Spilt samples must not run out of a heater's well into the electronics. Design the seal between the well's wall and the hot plate that forms its floor.

All sizes in mm from the well's centre. The wall is 2.4 thick at its foot, round an opening of 125.4 x 77.4, and stops 2.4 above the flat plate. Four round spigots, 7 across, stand on the plate at (±74.5, ±36) and fix that gap. The seal should stay on them while the wall is turned over and fitted. A block of 124 x 76 is lowered into the well, and nothing may bulge into its path.

The plate runs at 145 °C, for short times 150 °C, and the well is wiped with ethanol. The seal is fitted once for life; we need 4,000 a year.

Solid silicone stands 150 °C for years and can be die-cut from sheet, so a flat frame does the job without a mould. I take 3 mm sheet at 40 Shore A: in the 2.4 mm gap it is squeezed by a fifth.

Squeezed rubber spreads sideways. The inner edge is therefore set back 0.3 mm from the wall's inner face, which makes the opening 126 x 78 mm and leaves 2.1 mm of the wall's foot bearing on rubber. At 1.7 MPa modulus the push is about 0.34 MPa, or 300 N round the well.

The long sides are 4.7 mm wide, enough to reach past the wall's outer face. The ends run out to 162 mm overall to take in the spigots. The four eyes are 6.8 mm, 0.2 less than the spigots, so the frame grips them during assembly.

CAD program (FreeCAD, mm):

```python
"""Well seal. Solid silicone, 40 Shore A, held by the liner's spigots and squeezed by a fifth"""

import math
import FreeCAD as App
import Part
from FreeCAD import Vector

CASE_H = 90
SHEET = 1.5
FOOT_H = 8
FLOOR = FOOT_H + SHEET
TOP = FLOOR + CASE_H
BLOCK_H = 38
BAY = (126, 78)
BAY_R = 1.7
BAY_DRAFT = 0.5
LEAD_IN = 0.6
LINER_SUNK = 0.5
BLOCK_SUNK = 1
FLANGE = (162, 94)
SPIGOT_D = 7
SEAL_W, SEAL_T, SEAL_SEAT, SEAL_BULGE, SEAL_EYE = 5, 3, 2.4, 0.3, SPIGOT_D - 0.2
PLATE_SCREWS = [(x, y) for x in (-74.5, 74.5) for y in (-36, 36)]
BED = TOP - BLOCK_SUNK - BLOCK_H


def grown(size, by):
    return [side + 2 * by for side in size]


def rounded_box(size, radius, height):
    box = Part.makeBox(size[0], size[1], height, Vector(-size[0] / 2, -size[1] / 2, 0))
    uprights = [e for e in box.Edges if abs(e.Vertexes[0].Z - e.Vertexes[1].Z) > height / 2]
    return box.makeFillet(radius, uprights)


LINER_H = TOP - LINER_SUNK - BED
BAY_FOOT = grown(BAY, -(LINER_H - LEAD_IN - SEAL_SEAT) * math.tan(math.radians(BAY_DRAFT)))
SEAL, SEAL_HOLE = (FLANGE[0], BAY_FOOT[1] + 2 * SEAL_W), grown(BAY_FOOT, SEAL_BULGE)

seal = rounded_box(SEAL, SEAL_W, SEAL_T)
seal = seal.cut(rounded_box(SEAL_HOLE, BAY_R, SEAL_T))
for x, y in PLATE_SCREWS:
    seal = seal.cut(Part.makeCylinder(SEAL_EYE / 2, SEAL_T, Vector(x, y, 0)))

result = seal
Part.show(result)
```
